A drone's landing leg, a 22 mm tube, is tied to a 16 mm crossbar by a split clamp, and this is one half of it; a mirrored half closes it from the other side. The two axes lie in the joint plane and cross 10 degrees off square, or 9.5 at the two front legs, and the bar's end stops 16 mm from the leg's axis. M3 screws can pass through the leg where the axes cross and through the bar 43 mm out. When a hard landing spreads the legs, the bar is pulled with about 112 N. The clamp is rinsed daily and meets stones and pesticide. The yearly need is 1,600.

Neither tube may be welded or weakened much, so the joint is a pair of shells. Glass-filled nylon is stiff enough to clamp with and doesn't mark the anodised tubes.

Each half is a 2.5 mm shell over both tubes, 45 mm long on the leg and reaching 50 mm along the bar. The seats are 22.2 and 16.1 mm across, and the halves lie 0.4 mm apart before they are tightened. The play takes 0.2 mm of that on the leg and 0.1 mm on the bar, so the screws squeeze the tubes before the plastic meets. That leaves no play for the half degree by which the angle differs at the front legs. It comes to 0.2 mm at most at the ends of the leg's seat, and the nylon gives that much.

One M3 screw goes through each tube. On the bar it takes the 112 N in shear, so the joint doesn't rely on friction; on the leg the shell itself bears against the tube. Two more screws close the clamp in the corners above and below the bar, through a 2.8 mm web that joins the shells.

Coves of 1.3 mm soften the corners where web and shells meet. Everything draws square to the joint face, so the mould needs no slides.

The model, in build123d:

```python
"""Right tee half. The two shells and the web between them meet in coves."""

import math
from build123d import *

def sin(angle):
    return math.sin(math.radians(angle))


def cos(angle):
    return math.cos(math.radians(angle))


def tan(angle):
    return math.tan(math.radians(angle))


CLEAR = {3: 3.4, 4: 4.5, 5: 5.5, 6: 6.6}
DRAFT = 1
LEG_D = 22
LEG_LEAN = 10
BAR_D = 16
TEE_WALL, TEE_L, TEE_REACH, TEE_GAP, TEE_PLAY, TEE_WEB_T, TEE_COVE = 2.5, 45, 50, 0.4, 0.2, 3, 1.3
TEE_SCREWS = [(0, 0, 14.5), (-43, 0, 11.5), (-23, 17, 3.5), (-18, -20, 3.5)]  # place, and height of the seat
LOW = (Align.CENTER, Align.CENTER, Align.MIN)


def outline(corners, on=Plane.XY):
    """A face through corners (x, y), or (x, y, radius) where one is rounded."""
    if sum(a[0] * b[1] - a[1] * b[0] for a, b in zip(corners, corners[1:] + corners[:1])) < 0:
        corners = corners[::-1]
    points, ends = [Vector(c[0], c[1]) for c in corners], []
    for k, corner in enumerate(corners):
        here = points[k]
        back, ahead = (points[k - 1] - here).normalized(), (points[(k + 1) % len(points)] - here).normalized()
        radius, half = corner[2] if len(corner) > 2 else 0, back.get_angle(ahead) / 2
        reach = radius / tan(half)
        ends.append((here + back * reach, here + (back + ahead).normalized() * (radius / sin(half) - radius) if radius else None, here + ahead * reach))
    edges = []
    for (start, middle, end), (following, _, _) in zip(ends, ends[1:] + ends[:1]):
        if middle is not None:
            edges.append(Edge.make_three_point_arc(start, middle, end))
        if (following - end).length > 1e-6:
            edges.append(Edge.make_line(end, following))
    return on * Face(Wire(edges))


def panel(x, y, width, height, radius=0, on=Plane.XY):
    """A rectangle about (x, y)."""
    return outline([(x + a * width / 2, y + b * height / 2, radius) for a, b in ((-1, -1), (1, -1), (1, 1), (-1, 1))], on)


def disc(x, y, d, on=Plane.XY):
    return on * (Pos(x, y) * Face(Wire.make_circle(d / 2)))


def level(z):
    return Plane.XY.offset(z)


def block(x, y, z, radius=0, mode=Mode.ADD):
    """A box between the limits given, with its upright edges rounded."""
    extrude(panel(sum(x) / 2, sum(y) / 2, x[1] - x[0], y[1] - y[0], radius, level(z[0])), z[1] - z[0], mode=mode)


def turned(profile, at=Location(), mode=Mode.ADD):
    """Revolves (radius, height) corners about the z axis of a place."""
    revolve(at * outline(profile, Plane.XZ), Axis(at.position, Plane(at).z_dir), mode=mode)


def peg(at, way, d, length, mode=Mode.ADD):
    with Locations(Plane(at, z_dir=way)):
        Cylinder(d / 2, length, align=LOW, mode=mode)


def hole(at, way, d, depth):
    peg(at, way, d, depth, Mode.SUBTRACT)


UP, DOWN = (0, 0, 1), (0, 0, -1)


def tee_ends(hand):
    """The way and the reach of each mouth: the leg through the origin, the crossbar along -x."""
    leg = Vector(-sin(LEG_LEAN), hand * cos(LEG_LEAN), 0)
    return [(leg, TEE_L / 2), (-leg, TEE_L / 2), (Vector(-1, 0, 0), TEE_REACH)]


def tee_body(hand, inset=0):
    """The tee's outside, or with inset the seats of its two tubes. Both run on past the mouths."""
    (leg, _), _, (bar, _) = tee_ends(hand)
    with BuildPart() as body:
        extrude(disc(0, 0, LEG_D + TEE_PLAY + 2 * (TEE_WALL - inset), Plane(-leg * TEE_L, DOWN, leg)), 2 * TEE_L)
        extrude(disc(0, 0, BAR_D + TEE_PLAY / 2 + 2 * (TEE_WALL - inset), Plane((0, 0, 0), DOWN, bar)), 2 * TEE_REACH)
    return body.part


hand = 1

web = outline([(c[0], hand * c[1], *c[2:]) for c in [(-6, 21), (-26, 23, 4), (-36, 5), (-36, -5), (-20, -26, 4), (0, -21)]])
with BuildPart() as half:
    add(tee_body(hand))
    block((-TEE_REACH, LEG_D), (-TEE_L / 2 - 10, TEE_L / 2 + 10), (-LEG_D, TEE_WEB_T))
    fillet(half.edges(Select.NEW).filter_by(lambda edge: edge.center().Z > TEE_WEB_T - 0.01), TEE_COVE)
    extrude(web, LEG_D, taper=DRAFT, mode=Mode.INTERSECT)
    add(tee_body(hand))
    for way, reach in tee_ends(hand):
        split(bisect_by=Plane(way * reach, z_dir=way), keep=Keep.BOTTOM)
    extrude(web, TEE_WEB_T, taper=DRAFT)
    for x, y, seat in TEE_SCREWS:
        turned([(0, 0), (3.9, 0), (3.5, seat), (0, seat)], Pos(x, hand * y))
    add(tee_body(hand, TEE_WALL), mode=Mode.SUBTRACT)
    split(bisect_by=level(TEE_GAP / 2))
    for x, y, _ in TEE_SCREWS:
        hole((x, hand * y, 0), UP, CLEAR[3], 20)

result = half.part
```
